An electrician brings a tenant's neutral cable up from below and has to fasten it to an upright bar, working only from the front. Design the terminal. The cable is anything from 6 AWG to 300 kcmil, whose bare conductor is 16 mm thick, and carries up to 225 A.

The bar is tinned aluminium, 40 mm wide. Take the lower of its two M8 threads as the datum; the other is 20 mm above it, both on the middle line. Two small M5 screws sit 46 and 60 mm below the datum, 12 mm to the right, and their heads stand 6 mm off the bar. The cable has to pass over them.

Keep above a line 38 mm below the datum. A live strap runs 37 mm to the right of the middle line. Expect the electrician to lean on the wrench. We fit three to a cabinet, 6,000 a year.

A set-screw lug suits every cable in the range without a crimping tool. The 18 mm bore takes the 16 mm conductor, and an M12 screw from the front presses on it, with 16 mm of thread above the bore.

Tightening that screw tries to spin the lug on the bar. Two bolts, 20 mm apart, stop it; one would have to hold by friction alone.

The bore begins 8 mm above the bar. About 2 mm of insulation brings the largest cable's underside down to 6 mm, level with the screw heads, but they lie to the side: 9.5 mm wide, they begin 7.25 mm from the middle line, where a 20 mm cable is still 16 − √(10² − 7.25²) = 9 mm off the bar. It passes over them with 3 mm to spare. The barrel is 23 mm long and ends 33 mm below the lower bolt. At 32 mm wide, the lug stays 21 mm from the live strap and has 7 mm of wall on each side of the bore.

The tang is 7 mm thick: 225 A through (32 − 8.4) x 7 = 165 mm² is 1.4 A/mm².

Seen from the side, tang and barrel are one constant L, so the lug is sawn from a 6061-T6 extrusion, then drilled, tapped and tinned.

The part in build123d (millimetres):

```python
"""Neutral lug."""

import math
from build123d import *

M8_CLOSE = 8.4
NEUTRAL_LUG = dict(width=32, tang=7, reach=10, barrel=(23, 42), bore=18, wire_z=17, screw=12, hole=M8_CLOSE, bolts=(0, 20))  # 6 AWG to 300 kcmil
CUT = Mode.SUBTRACT
UP = (Align.CENTER, Align.CENTER, Align.MIN)


def standing(plane, places, z0, z1):
    return [plane.location * Pos(x, y, z0) * Rot(0 if z1 > z0 else 180, 0, 0) for x, y in places]


def pegs(d, z0, z1, places=((0, 0),), draft=0, mode=Mode.ADD, plane=Plane.XY):
    """Rounds, full size at z0 and narrowing toward z1 by the draft."""
    h = abs(z1 - z0)
    with Locations(*standing(plane, places, z0, z1)):
        if draft:
            Cone(d / 2, d / 2 - h * math.tan(math.radians(draft)), h, align=UP, mode=mode)
        else:
            Cylinder(d / 2, h, align=UP, mode=mode)


def holes(d, z0, z1, places=((0, 0),), draft=0, plane=Plane.XY):
    pegs(d, z0, z1, places, draft, CUT, plane)


def wire_lug(width, tang, reach, barrel, bore, wire_z, screw, hole, bolts):
    """Set-screw lug sawn from an extrusion; origin under its first bolt, the wire comes from -Y."""
    end = -reach - barrel[0]
    with BuildPart() as lug:
        with BuildSketch(Plane.YZ) as section:
            Polygon((bolts[-1] + reach, 0), (bolts[-1] + reach, tang), (-reach, tang), (-reach, barrel[1]), (end, barrel[1]), (end, 0), align=None)
            fillet(section.vertices(), 0.4)
        extrude(amount=width / 2, both=True)
        holes(hole, 0, tang, [(0, y) for y in bolts])
        holes(bore, reach, -end, [(0, wire_z)], plane=Plane.XZ)
        holes(screw, wire_z, barrel[1], [(0, end + barrel[0] / 2)])  # tapped
    return lug.part


result = wire_lug(**NEUTRAL_LUG)
```
